Please design the pivot for a ratchet pawl. It is fixed into an aluminium housing from the front and must leave the pawl free to swing 20°.

Measure from the housing's seat face, outward positive. The housing has an M5 thread, 9.8 mm deep, with a small countersink of 5.3 mm at the face. The pawl is 3 mm thick and runs 0.1 mm above the face. Its hole is 7.8 mm in diameter, countersunk at 90° to 11.3 mm on the outside. A tooth pushes the pawl sideways, and the pivot takes up to 260 N from it, within 1.4 mm of the face. The pivot must not work loose as the pawl swings, and it is fitted with a hand or power driver.

20,000 a year, indoors.

The pivot must be tight in the housing yet loose in the pawl, so it is a shouldered screw.

- The 7.5 mm shoulder clamps on the seat face and leaves 0.15 mm all round in the pawl's hole.
- Above it a 90° head, 11.3 mm across, sits in the pawl's countersink. With the pawl on the seat there is 0.45 mm of end play, so tightening can't pinch it.
- The M5 shank is 8 mm long. Behind the shoulder a 0.8 mm neck, 3.7 mm in diameter, lets the thread run out and the shoulder sit flat. The housing's thread is 4.13 mm across at its crests, and a 90° countersink of 5.3 mm would clear a 4.5 mm neck for only (5.3 - 4.5)/2 = 0.4 mm, so that neck would jam with the shoulder up to 0.4 mm off the seat. The neck is turned before the thread is rolled.
- At a 3.7 mm neck, 260 N gives at most 260 × 1.4/5.0 = 73 MPa in bending, far below the 640 MPa yield of class 8.8.
- The neck would yield at the 5 to 6 N m usual for a plain M5, so the screw is tightened to 3 N m. At a friction of 0.12 that clamps with about 3.6 kN. Over the neck's 10.8 mm² this is 340 MPa, or 440 MPa with the twist, which leaves room for the bending.

It is cold headed from 23MnB4, which forms head, shoulder and cross recess without cutting; the thread is rolled. It is hardened to class 8.8 and zinc plated. Threadlocker holds it.

The model, in OpenSCAD:

```openscad
// Pawl screw.

$fn = 96;

SCREW_HEAD = 11.3;
SCREW_TOP = 3.75;
SCREW_SHOULDER = 7.5;
SCREW_D = 5;
SCREW_L = 8;
SCREW_NECK = 3.7;  // passes the crests of the housing's thread

eps = 0.01;

top = SCREW_TOP;
head = SCREW_HEAD / 2;
shoulder = SCREW_SHOULDER / 2;

// The outline of a cross recess.
module cross(length = 6, width = 1.2) {
    square([length, width], center = true);
    square([width, length], center = true);
}

difference() {
    rotate_extrude()
        polygon([
            [0, -SCREW_L],
            [SCREW_D / 2 - 0.5, -SCREW_L],
            [SCREW_D / 2, 0.5 - SCREW_L],
            [SCREW_D / 2, -0.8],
            [SCREW_NECK / 2, -0.8],
            [SCREW_NECK / 2, 0],
            [shoulder, 0],
            [shoulder, top - 0.3 - head + shoulder],
            [head, top - 0.3],
            [head, top],
            [0, top]
        ]);
    translate([0, 0, top - 2.2])
        linear_extrude(2.2 + eps)
            cross();
}
```
